On a winch's slow shaft, this part drives the gear train and also gives the pawl its stops. Distances run inward from the crank-side bush's inner end. A 25-tooth wheel of module 3 and 20° pressure angle, at 54 mm centres, lies from 0.5 to 8.5 mm and has a tip radius of 40.5 mm. A pawl lies from 10 to 16 mm; its nose drops to 18.7 mm from the shaft axis, and its hub comes no closer than 22.2 mm. A 5 mm cross pin, 22 mm long, sits at 24 mm in the 16 mm shaft. The crank puts in up to 20 Nm, and the pawl holds 17 Nm in either direction, with ten stops a turn. The load must not push the pawl out. Grit and damp get in; 20,000 are made a year.

Pinion, ratchet wheel and hub are one piece of sintered steel, so the held load never crosses a joint between them. It is pressed, sintered, cross drilled, then quenched and tempered.

Ten pinion teeth would be undercut, so they have a profile shift of +0.5, which suits the 54 mm centres. The roots leave 4.75 mm of wall over the bore.

The ratchet is 7 mm wide and covers the 6 mm pawl by 0.5 mm on each side. It stands 1 mm clear of the wheel, which overlaps it in side view. Its tips reach 21.5 mm, 0.7 mm short of the pawl's hub. Each tooth is wider at its tip than at its root, so a load of about 840 N draws the pawl in from either side.

The pinion's tips, at 19.2 mm, reach past the ratchet's 18.7 mm roots. One ratchet tooth therefore stands behind each pinion tooth, and nothing overhangs in the press. The 22 mm hub matches the pin's length.

The part in FreeCAD (millimetres):

```python
"""Slow pinion.

z runs along the shaft, toward the crank. The crank-side bush's inner end is at z = 40.5.
"""

import FreeCAD as App
import Part
from FreeCAD import Vector
from math import acos, cos, degrees, pi, radians, sin, tan


def polar(radius, angle):
    return Vector(radius * cos(radians(angle)), radius * sin(radians(angle)), 0)


SHEET = 4
FRAME_W = 96
INSIDE = FRAME_W / 2 - SHEET
MODULE = 3
PRESSURE_ANGLE = 20
TOOTH_THINNING = 0.12
PINION_TEETH = 10
PINION_SHIFT = 0.5
PINION_TIP = 19.2
GEAR_FACE, WHEEL_W, GEAR_HUB_D, GEAR_HUB_END = INSIDE - 4, 8, 22, 10
PIN_D = 5
PIN_LEVEL = 16.5
BORE = 16
RATCHET_R, RATCHET_ROOT, RATCHET_W, RATCHET_FACE = 21.5, 18.7, 7, GEAR_FACE - WHEEL_W - 1
RATCHET_HALF, RATCHET_ANGLE, RATCHET_FILLET = (7.5, 7.7), 2.5, 0.4  # half a tooth in degrees, at root and tip


def gear_outline(teeth, shift=0, tip=None, thinning=TOOTH_THINNING):
    """Involute teeth with round roots, one tooth on +x."""
    alpha, pitch_r, step = radians(PRESSURE_ANGLE), MODULE * teeth / 2, 360 / teeth
    base, root, tip = pitch_r * cos(alpha), pitch_r - (1.25 - shift) * MODULE, tip or pitch_r + MODULE
    start = max(base, root + MODULE / 3)
    thickness = MODULE * (pi / 2 + 2 * shift * tan(alpha)) - thinning
    radii = [start + (tip - start) * (k / 5) ** 1.5 for k in range(6)]
    flank = [(r, degrees(thickness / 2 / pitch_r + tan(alpha) - alpha - tan(acos(base / r)) + acos(base / r))) for r in radii]
    edges = []
    for k in range(teeth):
        angle = k * step
        rising = [polar(r, angle - half) for r, half in flank]
        falling = [polar(r, angle + half) for r, half in reversed(flank)]
        rising_curve, falling_curve = Part.BSplineCurve(), Part.BSplineCurve()
        rising_curve.interpolate(rising)
        falling_curve.interpolate(falling)
        edges += [
            rising_curve.toShape(),
            Part.Arc(rising[-1], polar(tip, angle), falling[0]).toShape(),
            falling_curve.toShape(),
            Part.Arc(falling[-1], polar(root, angle + step / 2), polar(start, angle + step - flank[0][1])).toShape(),
        ]
    return Part.Wire(edges)


def ratchet_outline():
    """Dovetail teeth, one behind each tooth of the pinion."""
    step = 360 / PINION_TEETH
    root_half, tip_half = RATCHET_HALF
    edges = []
    for k in range(PINION_TEETH):
        angle = RATCHET_ANGLE + k * step
        root_start, root_end = polar(RATCHET_ROOT, angle - root_half), polar(RATCHET_ROOT, angle + root_half)
        tip_start, tip_end = polar(RATCHET_R, angle - tip_half), polar(RATCHET_R, angle + tip_half)
        next_root = polar(RATCHET_ROOT, angle + step - root_half)
        edges += [
            Part.LineSegment(root_start, tip_start).toShape(),
            Part.Arc(tip_start, polar(RATCHET_R, angle), tip_end).toShape(),
            Part.LineSegment(tip_end, root_end).toShape(),
            Part.Arc(root_end, polar(RATCHET_ROOT, angle + step / 2), next_root).toShape(),
        ]
    return Part.Wire(edges)


back = RATCHET_FACE - RATCHET_W

pinion = Part.Face(gear_outline(PINION_TEETH, PINION_SHIFT, PINION_TIP)).extrude(Vector(0, 0, GEAR_FACE - RATCHET_FACE))
pinion = pinion.translated(Vector(0, 0, RATCHET_FACE))

ratchet = Part.Face(ratchet_outline()).extrude(Vector(0, 0, RATCHET_W))
ratchet = ratchet.translated(Vector(0, 0, back))
upright = [e for e in ratchet.Edges if e.BoundBox.ZLength > RATCHET_W / 2]
ratchet = ratchet.makeFillet(RATCHET_FILLET, upright)

hub = Part.makeCylinder(GEAR_HUB_D / 2, back - GEAR_HUB_END, Vector(0, 0, GEAR_HUB_END))

# The corner between the hub and the back of the ratchet is rounded
gear = ratchet.fuse(pinion).fuse(hub).removeSplitter()
corner = [e for e in gear.Edges if e.CenterOfMass.distanceToPoint(Vector(0, 0, back)) < 0.001]
gear = gear.makeFillet(0.5, corner)

bore = Part.makeCylinder(BORE / 2, GEAR_FACE + 1)
pin_hole = Part.makeCylinder(PIN_D / 2, 2 * GEAR_HUB_D, Vector(-GEAR_HUB_D, 0, PIN_LEVEL), Vector(1, 0, 0))

result = gear.cut(bore).cut(pin_hole)
Part.show(result)
```
